When power fails, a falling pin must stop a robot joint's motor shaft by catching this part, which slips on the shaft under friction. Levels are above the bulkhead.

- It turns on a Ø35 shaft.
- Below is a bronze ring, Ø35.1 to Ø39, top at 1.0. Above, a spring presses a Ø45 bronze washer down with up to 580 N.
- The pin stands 32 mm from the axis. Its Ø9 collar's underside drops from 3.5 to 1.0; its Ø4 nose is always down.
- Fixed parts stand from 31.3 mm outward.
- The clutch slips at up to 3.5 N m. The shaft may be turning at 3600 rpm when the pin falls. The pin weighs 4 g, and its spring starts it down with 1.4 N.
- Through the 120:1 gear, the joint may move 1° at most before it is caught.
- 1500 a year.

The pin must stop this part dead, so it should be light: a flat star of about 15 g. It is laser-cut from C45 and hardened, because the collar strikes its teeth.

Thickness is 1.9 mm. The top lies at 2.9, which leaves 0.6 mm under the raised collar. When the collar drops to 1.0, it reaches down to the tooth's underside.

The teeth reach 29.5 mm from the axis. They clear the pin's nose by 0.5 mm and overlap the collar by 2 mm. Five teeth let the joint move 72° / 120 = 0.6° at most once the collar is down on them, and leave wide gaps for the collar to fall into. At 3600 rpm the joint turns 180° a second, so the 1.9 ms in which the pin falls 0.6 mm add 0.3°: about 0.9° in all, unless the collar bounces off a tooth. The next tooth may then meet the collar only 0.5 mm deep, so the teeth's edges must stay sharp.

At 3.5 N m, a tooth carries about 120 N. It is 11 mm wide with 2 mm root fillets, and bends at roughly 20 MPa. The Ø45 body matches the washer, and the Ø35.2 bore turns freely.

Those 20 MPa are for the slipping clutch only. The blow before it sets the teeth's width: at 3600 rpm the star holds 0.55 J. If tooth, pin and bulkhead together give about 0.03 mm per kN, the force peaks near 6 kN and the tooth bends at about 1000 MPa, where hardened C45 bears some 1500. Six teeth, 6 mm wide, would give more and take only 4.3 kN, but at about 2300 MPa. Six of 11 mm would let the collar fall only 0.2 mm between them. The pin, its hole and the star's body, which is 4.9 mm wide round the bore, take the same blow, and must be tried together at full speed. If the body beside the tooth had to bear the tooth's bending alone, half on each side, it would see some 2400 MPa, which is too much. The shaft inside it takes part of that, and only the trial can show how much. That trial must also show how far the joint moves: a collar that lands on a tooth at 0.65 m/s and bounces at half that speed is up for 1.9 ms, while a gap passes in 1.7 ms. It can then miss the next tooth, and the joint moves about 1.3°, which is too far.

The part in CadQuery (millimetres):

```python
"""Arm brake star. The pin's collar catches its teeth. It is kept light, because the pin has to stop it dead.
z = 0 is its underside, 1.0 above the bulkhead."""

import math
import cadquery as cq

STAR_T = 1.9
STAR_TEETH = 5
PIN_D = 4

journal = 35
ring_d = 44
tooth_w = 11
pin_r, pin_angle = 32, 140

body, tip = ring_d / 2 + 0.5, pin_r - PIN_D / 2 - 0.5
shoulder = math.sqrt(tip**2 - (tooth_w / 2) ** 2)

tooth = (
    cq.Workplane("XY")
    .moveTo(0, -tooth_w / 2)
    .lineTo(shoulder, -tooth_w / 2)
    .threePointArc((tip, 0), (shoulder, tooth_w / 2))
    .lineTo(0, tooth_w / 2)
    .close()
    .extrude(STAR_T)
)

star = cq.Workplane("XY").circle(body).extrude(STAR_T)
for i in range(STAR_TEETH):
    star = star.union(tooth.rotate((0, 0, 0), (0, 0, 1), i * 360 / STAR_TEETH))

# tooth roots
star = (
    star.edges("|Z")
    .filter(lambda e: math.hypot(e.Center().x, e.Center().y) < body + 0.1)
    .fillet(2)
)

bore = cq.Workplane("XY").circle(journal / 2 + 0.1).extrude(STAR_T)
result = star.cut(bore).rotate((0, 0, 0), (0, 0, 1), pin_angle + 180 / STAR_TEETH)
```
